- Number: 5,000 a year.
- Job: close the feedback room at the back of a servo motor against jets of water, and come off for service.
- Datum: the housing's rear joint face on the motor's axis, z rearward; x and y as seen from the motor's front.
- Housing: 55 mm square with corners chamfered 3.4 mm; a bore of 48 mm, 2.8 mm deep.
- Two lands, 5.5 mm across and 0.55 mm high, at (−20.7, 20.7) and (20.7, −20.7), tapped M3. They set the gap for a flat foam gasket.
- The shaft's end, 6 mm across, turns at up to 6000 rpm and reaches z = 2.0.
- Room: up to z = 6, within the housing's outline. Nothing may stand out behind.
- Load: screw clamping and gasket pressure only.

With only two screws on a diagonal, the cover must be stiff enough to press the gasket at the other two corners. It is die-cast in A380, with a border 4.45 mm thick round a dished middle.

The dish serves the shaft: its floor lies at z = 2.7, so the turning end has 0.7 mm of air. The web behind it is 2.1 mm thick within the shallow 52 mm disc turned on the outer face.

A 47.9 mm spigot centres the cover in the 48 mm bore. It enters 2.5 mm and stays 0.3 mm off the bore's floor, so the lands alone set the gap. The screws clamp metal to metal there and can't bend the border into the foam.

Counterbores 3.1 mm deep sink the M3 heads and leave 1.35 mm under them. Sealing at the two free corners has to be proved with water.

The cover's corners are chamfered 3.4 mm, like the housing's. With 3 mm they would stand 0.28 mm outside its outline.

The model, in build123d:

```python
"""Rear cover. z = 0 is its outer face and z runs forward, into the motor: the housing's joint face lies at z = 5. x and y are the brief's."""

import math
from functools import cache
from build123d import *

FRAME = 55
COVER_L = 5
CORNER = 3.4  # chamfer on the cover's four corners, the same as the housing's
STOCK, CAST_R = 0.5, 0.5  # cast on faces that are machined, and in inside corners
LEAD_IN = 0.4
GASKET_GAP = 0.55
CLEAR = {2: 2.4, 2.5: 2.7, 3: 3.4, 4: 4.5}
CBORE_D = 6
CBORE_DEEP = 3.1
COVER_SCREWS = [(-20.7, 20.7), (20.7, -20.7)]
COVER_EDGE, COVER_DISC_D, COVER_DISC_DEEP = 1.2, 52, 0.2  # its chamfer, and the turned disc on its face
COVER_PILOT_D = 48
COVER_PILOT_L = 2.5
COVER_WEB = 2.3
UP = (Align.CENTER, Align.CENTER, Align.MIN)
DOWN = (Align.CENTER, Align.CENTER, Align.MAX)


def tan(angle):
    return math.tan(math.radians(angle))


def section(*points):
    """Half a section through the z axis, from (radius, z) points."""
    with BuildSketch(Plane.XZ) as sketch:
        with BuildLine():
            Polyline(*points, close=True)
        make_face()
    return sketch.sketch


def octagon(width, corner, z):
    """A square with chamfered corners."""
    with BuildSketch(Plane.XY.offset(z)) as sketch:
        Rectangle(width, width)
        chamfer(sketch.vertices(), corner)
    return sketch.sketch


def roots(builder, z):
    """The inside corners that lie at height z."""
    return builder.edges().filter_by(Plane.XY).filter_by_position(Axis.Z, z - 0.01, z + 0.01).filter_by(Edge.is_interior)


@cache
def cast_cover():
    inside, end, pilot = COVER_L - GASKET_GAP + STOCK, COVER_L + COVER_PILOT_L, COVER_PILOT_D / 2
    with BuildPart() as cover:
        extrude(octagon(FRAME, CORNER, inside), amount=-inside - STOCK, taper=1.5)
        for side in range(0, 360, 90):
            with BuildSketch(Plane.XZ.rotated((0, 0, side))):
                Polygon((FRAME / 2 - COVER_EDGE - 1, -1), (FRAME / 2 + 1, -1), (FRAME / 2 + 1, COVER_EDGE + 1), align=None)
            extrude(amount=FRAME, both=True, mode=Mode.SUBTRACT)
        # spigot and dish
        revolve(section((0, inside), (pilot + 0.6, inside), (pilot + 0.4, end + STOCK), (0, end + STOCK)))
        revolve(section((0, COVER_WEB), (pilot - 3.5, COVER_WEB), (pilot - 2.5, COVER_WEB + 1), (pilot - 2.1, end + STOCK), (0, end + STOCK)), mode=Mode.SUBTRACT)
        for z in (COVER_WEB, inside):
            fillet(roots(cover, z), CAST_R)
    return cover.part


inside, end, pilot = COVER_L - GASKET_GAP, COVER_L + COVER_PILOT_L, COVER_PILOT_D / 2 - 0.05
with BuildPart() as cover:
    add(cast_cover())
    Cylinder(FRAME, 1, align=DOWN, mode=Mode.SUBTRACT)
    Cone(COVER_DISC_D / 2, COVER_DISC_D / 2 - COVER_DISC_DEEP / tan(20), COVER_DISC_DEEP, align=UP, mode=Mode.SUBTRACT)
    revolve(section((FRAME, inside), (pilot, inside), (pilot, end - LEAD_IN), (pilot - LEAD_IN, end), (0, end), (0, end + 1), (FRAME, end + 1)), mode=Mode.SUBTRACT)
    with Locations(*[Pos(x, y) * Rot(180, 0, 0) for x, y in COVER_SCREWS]):
        CounterBoreHole(CLEAR[3] / 2, CBORE_D / 2, CBORE_DEEP, COVER_L)

result = cover.part
```
